A robot's upper arm is a hollow welded box. You design the side wall next to the robot's body.

Two round pieces pass through or meet it: a boss of 54 mm diameter on the shoulder axis, and an 18 mm crossbar at the elbow, 250 mm away and parallel. The bar's end of the wall may stop against the bar. Top and bottom skins are bent to your outline and stand on your inner face. A fixed wall lies 5.5 mm from that face, and the arm must swing past it with at least 3 mm to spare.

At peak, 800 N acts at the elbow across the arm. An opposite wall takes half. The arm moves at every pick, so weight counts. It hangs over food and is hosed down. 240 a year.

Room and weight both ask for thin sheet: the wall can be 2.5 mm at most. I take 1.5 mm of 316 stainless steel, which leaves 4 mm to the fixed wall. Laser cutting gives the outline and both seats at once.

The outline follows the bending. It is a 31 mm radius round the shoulder, with two straight flanks that taper to about 17 mm high at the elbow. There it ends in a hollow that fits the crossbar. Both round seats have 0.1 mm of gap for welding.

I check the wall alone, without the skins. Between boss and crossbar it is weakest about 160 mm from the shoulder, where it is 32.7 mm high: 400 N × 90 mm / (1.5 × 32.7² / 6) = 135 MPa. That is below the steel's yield of about 205 MPa, so a single peak does not bend it, and the skins take a good part of it. But the load turns round at every pick, and the welds along the edges tire far below yield. With the opposite wall and 1.5 mm skins, 23 mm wide beside the boss, the box sees 800 N × 223 mm × 28.6 mm / 100,000 mm⁴ = 51 MPa each way there. Such welds bear about 30 MPa each way without end. So the arm as drawn falls short: picks near the peak would crack it in time. Both walls must become 2.5 mm thick, which still leaves 3 mm to the fixed wall, and the skins 3 mm: 800 N × 223 mm × 28.6 mm / 180,000 mm⁴ = 28 MPa. That is close to the limit, so before the series, a welded arm of this thicker sheet must bear the hardest pick's load some ten million times on a rig. The face has no other holes, so the box stays closed.

CAD program (FreeCAD, mm):

```python
"""Inner cheek: z is the shoulder axis, and the elbow lies toward -x. The face at z = 0 looks at the fixed wall; the skins stand on the other one."""

import math
import FreeCAD as App
import Part
from FreeCAD import Vector

ARM_L = 250
WELD_GAP = 0.1  # the cut edges are dressed to this at fit-up
ARM_ROOT, ARM_TIP, ARM_T = 31, 8, 1.5
ARM_BOSS_D = 54
CROSSBAR_D = 18


def polar(r, degrees):
    return r * math.cos(math.radians(degrees)), r * math.sin(math.radians(degrees))


ARM_TAPER = math.degrees(math.asin((ARM_ROOT - ARM_TIP) / ARM_L))
ARM_SHORT = math.sqrt((CROSSBAR_D / 2 + WELD_GAP) ** 2 - (ARM_TIP - ARM_T) ** 2)  # the skin ends on the crossbar
ARM_FLANK = ARM_L * math.cos(math.radians(ARM_TAPER)) - ARM_SHORT


def arm_outline(inset, stretch=1):
    """Round the root and along both flanks."""
    root = Vector(*polar(ARM_ROOT - inset, 90 + ARM_TAPER), 0)
    tip = root + Vector(*polar(ARM_FLANK * stretch, 180 + ARM_TAPER), 0)
    root_2 = Vector(root.x, -root.y, 0)
    tip_2 = Vector(tip.x, -tip.y, 0)
    return [
        Part.LineSegment(tip, root).toShape(),
        Part.Arc(root, Vector(ARM_ROOT - inset, 0, 0), root_2).toShape(),
        Part.LineSegment(root_2, tip_2).toShape(),
    ]


stretch = 1
play = WELD_GAP

outline = arm_outline(0, stretch)
end = Part.makeLine(outline[-1].Vertexes[-1].Point, outline[0].Vertexes[0].Point)
plate = Part.Face(Part.Wire(outline + [end])).extrude(Vector(0, 0, ARM_T))
plate = plate.cut(Part.makeCylinder(ARM_BOSS_D / 2 + play, ARM_T))
plate = plate.cut(Part.makeCylinder(CROSSBAR_D / 2 + WELD_GAP, ARM_T, Vector(-ARM_L * stretch, 0, 0)))

result = plate
Part.show(result)
```
